The hand remote of a roof seamer needs a place to stand when nobody holds it. Its grip is hollow, so it can be dropped over a peg on the rear wheel bracket.

- Remote: under 0.2 kg, printed nylon. Bore 20 mm, 44 mm deep, with a 2 mm chamfer at its mouth.
- Bracket: aluminium, with a flat top 16 mm wide whose edges are broken by 0.6 mm. The peg's axis is on its middle.
- Depth available in the bracket below that top: 13.5 mm. A screw's well opens there and must stay free.
- The remote goes on and off with one gloved hand, many times a day, and must not be scratched.
- Rain, sun and knocks.
- 400 a year.

The remote's weight hardly loads the peg, so rubbing and weather decide the material; knocks are reckoned below. Acetal slides well on nylon, does not rust and turns cleanly from rod in one piece with its thread. The rod must be a black, UV-stabilised grade, because plain acetal chalks and cracks in the sun.

The stem is 10 mm across in a 20 mm bore and has a chamfered tip, so it is easy to find with a glove on. It stands 29 mm above the bracket. At its foot a cone widens to a collar of 22 mm, whose edge rests halfway up the bore's 2 mm chamfer, centres the grip and holds it 5 mm above the bracket. A collar of 20 mm would be no wider than the bore, so a bore printed oversize would slip past it and the grip would stand on the bracket, whose aluminium can scratch it.

Under the collar the peg narrows to 14 mm, which fits inside the bracket's broken edges. An M6 threaded shank, 13 mm long, ends 0.5 mm before the screw's well. A relief groove under the shoulder lets it screw down flat.

The groove leaves 4.6 mm, the peg's weakest place. A sideways knock on the tip, 29 mm up, pries the peg over the edge of its foot, 7 mm from the axis. At 200 N that pulls the groove's section with 200 x 29 / 7 = 830 N, or 50 MPa, and with about 66 MPa on its far side, where acetal yields. A harder blow can break the peg there, and it then needs replacing.

CAD program (FreeCAD, mm):

```python
"""Remote peg."""

import FreeCAD as App
import Part
from FreeCAD import Vector

PEG_D = 10
PEG_L = 29
PEG_FLANGE_D = 22  # 2 over the remote's bore: it rests in the chamfer at the bore's mouth
PEG_FLANGE = (3, 7)
PEG_THREAD = 13


def spun(outline):
    """A turned piece from its half section, (radius, z)."""
    points = [Vector(r, 0, z) for r, z in outline]
    face = Part.Face(Part.makePolygon(points + points[:1]))
    return face.revolve(Vector(0, 0, 0), Vector(0, 0, 1), 360)


def groove(d, width, z):
    return spun([(d / 2, z), (d, z), (d, z + width), (d / 2, z + width)])


REMOTE_PEG = [(0, -PEG_THREAD), (2.3, -PEG_THREAD), (3, 0.7 - PEG_THREAD), (3, 0), (PEG_D / 2 + 2, 0), (PEG_FLANGE_D / 2, PEG_FLANGE[0]), (PEG_FLANGE_D / 2, PEG_FLANGE[1] - 1),
              (PEG_D / 2, PEG_FLANGE[1] + 3), (PEG_D / 2, PEG_L - 1), (PEG_D / 2 - 1, PEG_L), (0, PEG_L)]
PEG_RELIEF = (4.6, 1.5)  # of its M6 thread

peg = spun(REMOTE_PEG).cut(groove(*PEG_RELIEF, -PEG_RELIEF[1]))

result = peg.removeSplitter()
Part.show(result)
```
